Positions are for the closed jaw: out from the gripper's axis, up from the sliding floor.

- Carries a gripping finger 10 mm outward and back. Two others close beside it at 120°.
- Track 25 wide, roofed at height 6 by strips 17.5 apart, whose tops are at 11.5.
- Drive: a lever fork 8 thick on a loose pin, 4 x 24, 18.1 out and 3.5 up. The fork reaches height 6.5, and 6.3 in or 5.1 out from the pin.
- The floor has a window 8.8 wide, from 13 to 32.6 out, which must stay covered throughout.
- Finger: crossed 6 mm keys, two M5 screws 20 apart.
- A switch under the floor, 37 out, should notice the closed position.
- Load: 1.4 kN outward or 1.3 kN inward from the fork, with 35 or 32 N m of tilt; chips and coolant.
- Quantity: 1,500 a year.

The foot has to resist wear, but the finger threads should stay tough. In 16MnCr5 the foot alone is case-hardened and ground. The jaw is milled from flat bar in three set-ups.

It is a T: a foot 24.96 mm wide under a 16 mm neck, 35 mm long and 18 mm high, so the finger face clears the strips by 6.5 mm. When the jaw grips inward, tilt lifts each short inner wing with about 0.8 kN, and the wing sees 790 × 2.9 / 32 ≈ 72 MPa.

The pin lies in the neck with 1.5 mm of steel below it. The wings are notched there so that it slips in from the side, and the track's walls keep it in. A pocket 7 mm deep clears the fork.

A toe 3 mm high reaches inward and covers the window when the jaw is open; its 120° point lets three jaws close together. A 5 mm recess in the sole marks the closed position for the switch.

The part in CadQuery (millimetres):

```python
"""Jaw. x = 0 is its middle, 24 out from the gripper's axis when closed, and +x points outward; z = 0 is the sliding floor.

TOP_Z, PIVOT_Z, GUIDE_Z and TRACK_Z count from the gripper's mounting face, 61.5 below that floor.
"""

import math
import cadquery as cq

TOP_Z = 67.5
EDGE = 0.3
LEAD = 0.5  # lead-in chamfers
STROKE = 8
SLIDE_PLAY = 0.04
PIVOT_X = 21
PIVOT_Z = 46.5
LEVER_IN = 15.3  # pivot to the lever's driven end, which moves up and down by STROKE
LEVER_UP = 18.5  # pivot to the height of the jaw's pin
FORK_X = 2  # the fork stands so far outward of the pivot, so that the open jaw still covers its window
SWING = math.degrees(math.asin(STROKE / 2 / LEVER_IN))  # to each side of upright
JAW_STROKE = 2 * LEVER_UP * math.tan(math.radians(SWING))
GUIDE_Z = 56
GUIDE_FLOOR = 5.5
TRACK_W = 25
TRACK_Z = GUIDE_Z + GUIDE_FLOOR
POCKET_R = 2.1
ROOT_R = 0.5  # inside corners that are hardened
GROUND_ROOT_R = 0.8  # the same beside a ground face, with the stock that the wheel leaves there
JAW_X = 24  # middle of the closed jaw
JAW_L = 35
JAW_W = 16
JAW_H = 18
WING_END = (13, 5.5)  # the T's wings run out here, from the jaw's middle, in this radius
WING_EDGE = 0.8  # clears the corners of the track
WING_H = TOP_Z - TRACK_Z - SLIDE_PLAY
KEYWAY = (6, 3.5)  # crossed keyways for the finger: 6 mm parallel keys, DIN 6885
FINGER_SCREW_X = 10  # two M5 threads
FINGER_THREAD = 8  # the inner one opens into the lever's pocket, and its screw closes it: they go in 5 to 7 deep
JAW_PIN_D = 4
JAW_PIN_PLAY = 0.03  # a slip fit: the track's walls keep the pin in, and it is free to roll in the fork
JAW_PIN_X = PIVOT_X + FORK_X / math.cos(math.radians(SWING)) - JAW_STROKE / 2 - JAW_X
JAW_PIN_Z = PIVOT_Z + LEVER_UP - TRACK_Z
JAW_POCKET = (15, 8.4, 7)
WING_NOTCH = (7, 1.6)  # the wings are cut away at the pin, which lies in the full neck: wide, corner radius
TOE_X = 0.6  # a low toe with a 120 degree point covers the window when the jaw is open; closed, the point lies so far off the axis
TOE = (5, 3, 0.4)  # half width of the point, high, cut off its tip
TOE_END = TOE_X + TOE[2] - JAW_X
SWITCH_X = 37
SWITCH_RECESS = (5, 1.5)  # across, deep
PITCH = {3: 0.5, 4: 0.7, 5: 0.8, 6: 1}
RUN_OUT = 2.5  # pitches of core hole under a blind thread
POINT = 140  # drill point
ON_FLOOR = (True, True, False)


def tapped(d, depth, origin):
    """A blind threaded hole down from the origin, with the drill's point."""
    core = (d - PITCH[d]) / 2
    core_depth = depth + RUN_OUT * PITCH[d]
    point = core / math.tan(math.radians(POINT / 2))
    return (
        cq.Workplane("XZ", origin=origin)
        .polyline([(0, 0), (d / 2, 0), (d / 2, -depth), (core, -depth), (core, -core_depth), (0, -core_depth - point)])
        .close()
        .revolve(360, (0, 0, 0), (0, 1, 0))
    )


def jaw_foot(height):
    """The T's foot: the toe, and wings that are mitred inside and run out in a radius outside."""
    x, neck, wing = JAW_L / 2, JAW_W / 2, (TRACK_W - SLIDE_PLAY) / 2
    slope = math.tan(math.radians(60))
    end, radius = WING_END
    diagonal = radius * math.sqrt(0.5)
    return (
        cq.Workplane("XY")
        .moveTo(TOE_END, 0)
        .lineTo(TOE_END, TOE[2] * slope)
        .lineTo(TOE_X - JAW_X + TOE[0] / slope, TOE[0])
        .lineTo(-x, neck)
        .lineTo((wing - neck) / slope - x, wing)
        .lineTo(end - math.sqrt(radius**2 - (neck + radius - wing) ** 2), wing)
        .threePointArc((end - diagonal, neck + radius - diagonal), (end, neck))
        .lineTo(x, neck)
        .lineTo(x, 0)
        .mirrorX()
        .extrude(height)
    )


key_z, bore = JAW_H - KEYWAY[1], JAW_PIN_D + JAW_PIN_PLAY
neck, wing = JAW_W / 2, (TRACK_W - SLIDE_PLAY) / 2
jaw = (
    cq.Workplane("YZ", origin=(TOE_END, 0, 0))
    .moveTo(0, 0)
    .lineTo(wing - WING_EDGE, 0)
    .lineTo(wing, WING_EDGE)
    .lineTo(wing, WING_H)
    .lineTo(neck + GROUND_ROOT_R, WING_H)
    .tangentArcPoint((neck, WING_H + GROUND_ROOT_R), relative=False)
    .lineTo(neck, JAW_H)
    .lineTo(0, JAW_H)
    .mirrorY()
    .extrude(JAW_L / 2 - TOE_END)
)

# step over the toe
step = (
    cq.Workplane("XY", origin=(-JAW_L, 0, TOE[1]))
    .box(JAW_L, 2 * TRACK_W, JAW_H, centered=ON_FLOOR)
    .edges("|Y")
    .fillet(ROOT_R)
)
jaw = jaw.cut(step).faces(">Z").edges().chamfer(EDGE)

# outline of the foot, and the notches in its wings
foot_h = WING_H + 2 * GROUND_ROOT_R
surround = cq.Workplane("XY").box(2 * JAW_L, 2 * TRACK_W, foot_h, centered=ON_FLOOR).cut(jaw_foot(foot_h))
notches = (
    cq.Workplane("XY")
    .pushPoints([(JAW_PIN_X, side * JAW_W) for side in (1, -1)])
    .box(WING_NOTCH[0], JAW_W, foot_h, centered=ON_FLOOR)
    .edges("|Z")
    .fillet(WING_NOTCH[1])
)
jaw = jaw.cut(surround).cut(notches)

# keyways
keyways = cq.Workplane("XY", origin=(0, 0, key_z))
jaw = jaw.cut(keyways.box(JAW_L, *KEYWAY, centered=ON_FLOOR))
jaw = jaw.cut(keyways.box(KEYWAY[0], JAW_W, KEYWAY[1], centered=ON_FLOOR))

# the lever's pocket, with a lead-in round its mouth
pocket = (
    cq.Workplane("XY", origin=(JAW_PIN_X, 0, 0))
    .box(*JAW_POCKET, centered=ON_FLOOR)
    .edges("|Z")
    .fillet(POCKET_R)
)
mouth = cq.selectors.BoxSelector(
    (JAW_PIN_X - JAW_POCKET[0] / 2 - 0.1, -JAW_POCKET[1] / 2 - 0.1, -0.1),
    (JAW_PIN_X + JAW_POCKET[0] / 2 + 0.1, JAW_POCKET[1] / 2 + 0.1, 0.1),
)
jaw = jaw.cut(pocket).edges(mouth).chamfer(LEAD)

# a flat-bottomed recess from below, with a radius at its root
recess = (
    cq.Workplane("XY", origin=(SWITCH_X - JAW_X, 0, 0))
    .circle(SWITCH_RECESS[0] / 2)
    .extrude(SWITCH_RECESS[1])
    .faces(">Z")
    .edges()
    .fillet(ROOT_R)
)
jaw = jaw.cut(recess)

for x in (FINGER_SCREW_X, -FINGER_SCREW_X):
    jaw = jaw.cut(tapped(5, FINGER_THREAD, (x, 0, key_z)))

# bore for the pin, with a lead-in at one end
pin_bore = (
    cq.Workplane("XY", origin=(JAW_PIN_X, 0, JAW_PIN_Z))
    .polyline([
        (0, -JAW_W),
        (bore / 2, -JAW_W),
        (bore / 2, JAW_W / 2 - LEAD),
        (bore / 2 + 2 * LEAD, JAW_W / 2 + LEAD),
        (0, JAW_W / 2 + LEAD),
    ])
    .close()
    .revolve(360, (0, 0, 0), (0, 1, 0))
)
jaw = jaw.cut(pin_bore)

result = jaw
```
